This cover closes the shaft end of a servo motor, carries the oil seal and holds the front ball bearing in place. Depths are from the cover's seat in the motor's front bracket.

1. The seat lies in a round recess of 88 mm. The cover may stand no more than 5 mm ahead of the seat.
2. Behind the seat is the bearing's bore, 72 mm. A shim, 56 x 71.9 mm, lies on the outer ring with its face 4.5 mm deep; the cover must press on it and centre in this bore.
3. The inner ring turns, with its face 5 mm deep. A circlip on the shaft sweeps 39 mm from 3.5 mm deep on.
4. Oil seal 30 x 45 x 7, pushed in from outside.
5. Four M3 threads on a 77 mm circle, at 45° to the axes.
6. The bearing pushes outward with up to 640 N.
7. IP67 at the joint with the bracket. 8,000 a year.

The cover joins a flat disc to two rings behind it, and 8,000 a year pay for a die, so it is cast in A380. Only the fits are turned.

The outer ring is the pilot: 71.97 in the 72 bore and 4.5 long, so its end lands on the shim. An O-ring groove 2 wide and 1.15 deep runs round it and squeezes a 1.5 cord by 23%.

The inner ring holds the seal. Its 45 bore starts at the front and ends on a lip with a 42 opening, which clears the circlip by 1.5 mm all round. The ring stops 0.5 mm short of the turning inner ring.

The disc is 5 thick at the seat, and 5.6 between the rings, where it stays as cast. Eight pockets 2.4 deep bring it down to 2.6 and 3.2 between ribs 4 wide, nearer to the walls of the rings. The four sectors at the screws have recesses 3.2 deep instead, so M3 heads 3 high stay below the face. Each screw carries 160 N, about 32 MPa.

The model, in CadQuery:

```python
"""Front cover. z = 0 is its front face, and z runs into the motor; the seat from which the brief counts depths is at z = 5.

A size named ..._AT is a distance behind the motor's flange face, which is at z = 3.
"""

from math import atan2, degrees
import cadquery as cq

STOCK = 0.6  # on cast faces that are machined
CORE_DRAFT = 3
LEAD = 0.5  # lead-in chamfers
PILOT_PLAY = 0.03
CLEARANCE = {2.5: 2.7, 3: 3.4, 4: 4.5, 5: 5.5}
PILOT_H = 3
SPIGOT_L = 5.5
ORING_FROM = 1.6
ORING_W = 2
ORING_DEPTH = 1.15
RECESS_AT = 2
FRONT_COVER_D, FRONT_COVER_T = 87.4, PILOT_H + RECESS_AT
FRONT_SCREW_PCD = 77
FRONT_SCREW_SEAT = 3.2
FRONT_SCREW_RECESS = 10
POCKET_FROM, POCKET_TO, POCKET_DEPTH, POCKET_RIB, POCKET_R, POCKET_SLOPE = 25.5, 40.5, 2.4, 4, 2.5, 25
SEAL, SEAL_SUNK = (30, 45, 7), 0.5
SEAL_BOSS_D, SEAL_LIP_D, CLAMP_BORE = 52, 42, 62
FRONT_BEARING, FRONT_BEARING_AT = (30, 72, 19), 7  # 6306: over 20,000 h at 2000 rpm with 980 N on the shaft's tip
SHIM = (56, 71.9, 0.5)  # DIN 988, picked from the front by depth gauge, so that the front cover nips the outer ring by 0.03
CLAMP_L = FRONT_BEARING_AT - SHIM[2] + PILOT_H


def half_section(*points):
    """Half of a round piece's section from (r, z) corners."""
    return cq.Workplane("XZ").polyline(points).close()


def spigot(d, z, way, length=SPIGOT_L):
    """A spigot with its O-ring groove, from the shoulder at z to the tip."""
    r, floor = (d - PILOT_PLAY) / 2, d / 2 - ORING_DEPTH
    steps = [(r, 0), (r, ORING_FROM), (floor, ORING_FROM), (floor, ORING_FROM + ORING_W), (r, ORING_FROM + ORING_W), (r, length - LEAD), (r - LEAD, length)]
    return [(radius, z + way * along) for radius, along in steps]


def front_cover_casting():
    """Behind the face stand two rings: the boss of the seal, and the pilot that clamps the bearing."""
    rim, pilot, back, end = FRONT_COVER_D / 2, FRONT_BEARING[1] / 2 + STOCK, FRONT_COVER_T + STOCK, CLAMP_L + STOCK
    bore, floor = SEAL[1] / 2 - STOCK, SEAL_SUNK + SEAL[2] - STOCK
    reach = CLAMP_BORE / 2 + 1
    casting = (
        half_section((bore + 0.2, 0), (rim - 0.2, 0), (rim, back), (pilot, back), (pilot - 0.2, end), (CLAMP_BORE / 2 + 0.3, end), (CLAMP_BORE / 2, back), (SEAL_BOSS_D / 2, back),
                     (SEAL_BOSS_D / 2 - 0.3, end), (SEAL_LIP_D / 2 + 0.1, end), (SEAL_LIP_D / 2 - 0.1, floor), (bore - 0.2, floor))
        .revolve()
        .edges(cq.selectors.BoxSelector((-reach, -reach, back - 0.1), (reach, reach, back + 0.1), boundingbox=True))
        .fillet(1)
    )

    outline = cq.Sketch().circle(POCKET_TO).circle(POCKET_FROM, mode="s")
    for angle in range(0, 180, 30):
        outline = outline.rect(FRONT_COVER_D, POCKET_RIB, angle=angle, mode="s")
    outline = outline.reset().vertices().fillet(POCKET_R).reset()
    pockets = cq.Workplane("XY").placeSketch(outline).extrude(POCKET_DEPTH, taper=POCKET_SLOPE)
    for pocket in pockets.solids().vals():
        if round(degrees(atan2(pocket.Center().y, pocket.Center().x))) % 90 != 45:
            casting = casting.cut(pocket)
    casting = casting.edges(cq.selectors.BoxSelector((-rim, -rim, POCKET_DEPTH - 0.1), (rim, rim, POCKET_DEPTH + 0.1))).fillet(1)

    return (
        casting.copyWorkplane(cq.Workplane("XY"))
        .polarArray(FRONT_SCREW_PCD / 2 + FRONT_SCREW_RECESS / 2, 45, 360, 4)
        .slot2D(2 * FRONT_SCREW_RECESS, FRONT_SCREW_RECESS)
        .cutBlind(FRONT_SCREW_SEAT, taper=4 * CORE_DRAFT)
    )


FRONT_COVER_PILOT = spigot(FRONT_BEARING[1], FRONT_COVER_T, 1, CLAMP_L - FRONT_COVER_T)
SEAL_BORE = [(SEAL[1] / 2 + 0.3, 0), (SEAL[1] / 2, LEAD), (SEAL[1] / 2, SEAL_SUNK + SEAL[2]), (SEAL_LIP_D / 2 - 1, SEAL_SUNK + SEAL[2])]

machined = half_section(*SEAL_BORE, (SEAL_LIP_D / 2 - 1, CLAMP_L), *FRONT_COVER_PILOT[::-1], (FRONT_COVER_D, FRONT_COVER_T), (FRONT_COVER_D, -1), (SEAL_BORE[0][0], -1)).revolve()
cover = front_cover_casting().intersect(machined)
screw_holes = cq.Workplane("XY").polarArray(FRONT_SCREW_PCD / 2, 45, 360, 4).circle(CLEARANCE[3] / 2).extrude(CLAMP_L)

result = cover.cut(screw_holes)
```
